- Door for a 45 kW drive that loses 880 W.
- Datum: lower left front corner of its 600 × 1,000 mm field; y runs back. Neighbours begin 4 mm outside.
- Devices: 230 m³/h fan and outlet filter, both 176.2 mm square; 96 mm meter; 72 × 125 mm keypad; two lamps, two buttons and a keyed selector, all 22 mm.
- Drive behind it: z 225 to 775.
- Breaker shaft at x 165, z 682; its handle has a 39.6 mm spigot flatted to 35.6.
- Frame face at y 25, 8 mm foam, squeezed by a quarter.
- Hinge x 588.5, y 7.5: 5 mm pin above, 4 mm below. Wires cross there.
- Fan, lamps and meter run on 230 V. Earth lead pushes onto a stainless strip, a separate part spot-welded inside the door: x 549.5 to 559.5, z 847 to 961.
- Locks, 22 mm: x 65, z 65 and 935. Restraint rope, 3 mm: x 435, y 11.
- Dusty room. Fields start 76 and 1,076 mm above the floor; hand controls belong at 200 to 2,000 mm. 80 a year.

Cooling decides the layout. The fan's opening is centred at z 165 and the outlet's at z 843, so air enters at the drive's foot and leaves at its top. At 230 m³/h, or 0.064 m³/s, it warms by 880 / (0.064 × 1.15 × 1,005) = 12 K. Both openings are 177 mm square.

The handle's hole has to lie on the breaker's shaft. It is 40 mm with flats 36 mm apart, which take the turning force. Meter, lamps, buttons, keypad and selector form a column about x 500, near the hinge, so their wires stay short. The start button at z 815 is 1,891 mm above the floor on the upper door.

80 a year are too few for press tools. The door is laser-cut from 1.9 mm steel, folded and powder coated. The earth strip is welded on before coating and masked, since paint would insulate it. The door's 19 mm flanges stiffen a face with two large openings, and their rim squeezes the foam to 6 mm.

CAD program (CadQuery, mm):

```python
"""Large drive door."""

import cadquery as cq

SHEET = 1.9  # thickness of the door's steel
CORNER_GAP = 0.2  # between the flanges of a pan; the weld that closes it is not drawn
GAP = 8
PAN = 19
PIVOT = 7.5  # from the door's face and edge
PIVOT_X = GAP / 2 + PIVOT
PIN_HOLE = 5.3
DOG_HOLE = 4.3
STAY_HOLE = 3.5
STAY_Y = 11
STAY_X = 165  # from the hinge edge, where its loop hangs clear of the devices
LOCK_INSET = 65
LOCK_FLATS = 20.2  # of the lock's 22.5 hole
DEVICE_HOLE = 22.5
KEYWAY = (3.2, 1.6)  # wide and deep, at the top of a rotary switch's 22 mm hole
METER_CUTOUT = 92.4  # meter 96 in cutout 92.4
FILTER_CUTOUT = 177
LARGE_KEYPAD, KEYPAD_RIM = (72, 125), 4
DEVICE_PITCH, WIDE_PITCH = 50, 60
HANDLE_HOLE = 40
HANDLE_FLATS = 36

# The door is hinged on the right
WIDE, HIGH = 600, 1000
CONTROLS_X = 500
METER_Z = HIGH - 95
BUTTONS_Z = HIGH - 185  # upper of two rows of two lamps and buttons
KEYPAD_Z = HIGH - 370
SELECTOR_Z = HIGH - 490
FILTERS = [(310, HIGH - 157), (310, 165)]
HANDLE = (165, HIGH - 318)


def block(x0, x1, y0, y1, z0, z1):
    """A box by its limits."""
    return cq.Workplane("XY", origin=(x0, y0, z0)).box(x1 - x0, y1 - y0, z1 - z0, centered=False)


def flatted(diameter, across, at):
    """Circles with two upright flats, which keep a lock or handle from turning in its door."""
    flats = cq.Workplane("XZ").pushPoints(at).rect(across, 2 * diameter).extrude(-SHEET)
    return cq.Workplane("XZ").pushPoints(at).circle(diameter / 2).extrude(-SHEET).intersect(flats)


def pan(x0, x1, z0, z1, deep, radius):
    """A sheet on y = 0 with four flanges folded back."""
    bend, end = radius + SHEET, SHEET + CORNER_GAP
    upright = (
        block(x0, x1, 0, deep, z0 + bend, z1 - bend)
        .edges("|Z and <Y").fillet(bend)
        .cut(
            block(x0 + SHEET, x1 - SHEET, SHEET, deep, z0 + bend, z1 - bend)
            .edges("|Z and <Y").fillet(radius)
        )
    )
    level = (
        block(x0 + bend, x1 - bend, 0, deep, z0, z1)
        .edges("|X and <Y").fillet(bend)
        .cut(
            block(x0 + bend, x1 - bend, SHEET, deep, z0 + SHEET, z1 - SHEET)
            .edges("|X and <Y").fillet(radius)
        )
    )
    part = upright.union(level)
    # the flanges close up at the corners
    for x in (x0, x1 - SHEET):
        part = part.union(block(x, x + SHEET, bend, deep, z0 + end, z1 - end))
    for z in (z0, z1 - SHEET):
        part = part.union(block(x0 + end, x1 - end, bend, deep, z, z + SHEET))
    return part


part = pan(GAP / 2, WIDE - GAP / 2, GAP / 2, HIGH - GAP / 2, PAN, SHEET)

# drilled after folding
pivot = cq.Workplane("XY", origin=(WIDE - PIVOT_X, PIVOT, HIGH / 2))
part = part.copyWorkplane(pivot).circle(PIN_HOLE / 2).cutBlind(HIGH / 2)
part = part.copyWorkplane(pivot).circle(DOG_HOLE / 2).cutBlind(-HIGH / 2)
stay = cq.Workplane("XY", origin=(WIDE - STAY_X, STAY_Y, HIGH - GAP / 2))
part = part.copyWorkplane(stay).circle(STAY_HOLE / 2).cutBlind(-SHEET)

locks = [(LOCK_INSET, LOCK_INSET), (LOCK_INSET, HIGH - LOCK_INSET)]
part = part.cut(flatted(DEVICE_HOLE, LOCK_FLATS, locks))

holes = [
    (CONTROLS_X + u, z)
    for z in (BUTTONS_Z, BUTTONS_Z - WIDE_PITCH)
    for u in (-DEVICE_PITCH / 2, DEVICE_PITCH / 2)
] + [(CONTROLS_X, SELECTOR_Z)]
face = cq.Workplane("XZ")
part = (
    part
    .copyWorkplane(face).pushPoints(holes).circle(DEVICE_HOLE / 2).cutBlind(-SHEET)
    .copyWorkplane(face).center(CONTROLS_X, SELECTOR_Z + DEVICE_HOLE / 2)
    .rect(KEYWAY[0], 2 * KEYWAY[1]).cutBlind(-SHEET)
    .copyWorkplane(face).center(CONTROLS_X, METER_Z)
    .rect(METER_CUTOUT, METER_CUTOUT).cutBlind(-SHEET)
    .copyWorkplane(face).center(CONTROLS_X, KEYPAD_Z)
    .rect(LARGE_KEYPAD[0] - 2 * KEYPAD_RIM, LARGE_KEYPAD[1] - 2 * KEYPAD_RIM).cutBlind(-SHEET)
    .copyWorkplane(face).pushPoints(FILTERS)
    .rect(FILTER_CUTOUT, FILTER_CUTOUT).cutBlind(-SHEET)
)

part = part.cut(flatted(HANDLE_HOLE, HANDLE_FLATS, [HANDLE]))

result = part
```
